Two actuators raise a robot's arm by pushing on this cross member, which joins the arm's two aluminium side plates, 250 mm apart. Each pushes with up to 3.5 kN on a pin 60 mm from the middle; the pins lie 42 mm below the member's axis and 25 mm ahead of it, in aluminium lugs welded to its underside. An equipment box rests on top, held by two M6 screws from below, 5 and 95 mm left of the middle. There is room for a member 50 mm high. Rain and dust get everywhere; build rate is 30 a year.

The pins sit off the member's axis, so it is twisted as well as bent, and a closed section is the right one. Square tube also gives flat faces for the lugs and the box. I take 40 × 5 mm tube of 6061-T6, sawn to 250 mm and drilled.

Each push acts 65 mm from its side plate: 3.5 kN × 65 = 228 N m. The tube has 7,290 mm³, so a push square to a face bends it at 31 MPa. As the arm rises, the pushes swing round the member, and at 45° to its faces they bring its corners to 1.41 times that, 44 MPa. The pins are 49 mm from the axis, which twists each end by at most 171 N m, or 14 MPa of shear. Together that is 50 MPa, against about 96 MPa beside a weld.

Two 6.6 mm holes run right through for the box's screws. The one near the middle raises the bending stress at the corners there to at most 48 MPa, away from the welds.

The part in CadQuery (millimetres):

```python
"""Arm cross tube."""

import cadquery as cq

ARM_Y = 125
CROSS = 40
VIDEO_AT = (230, 50)
VIDEO_BOLTS = (-45, 45)
CLEAR = {3: 3.4, 4: 4.5, 5: 5.5, 6: 6.6, 8: 9, 10: 11}


def square_tube(size, wall, start, end):
    """Stock tube along x."""
    return (
        cq.Workplane("YZ")
        .workplane(offset=start)
        .rect(size, size)
        .rect(size - 2 * wall, size - 2 * wall)
        .extrude(end - start)
    )


bolts = (
    cq.Workplane("XY")
    .pushPoints([(VIDEO_AT[1] + y, 0) for y in VIDEO_BOLTS])
    .circle(CLEAR[6] / 2)
    .extrude(CROSS / 2, both=True)
)

tube = square_tube(CROSS, 5, -ARM_Y, ARM_Y).cut(bolts)

result = tube
```
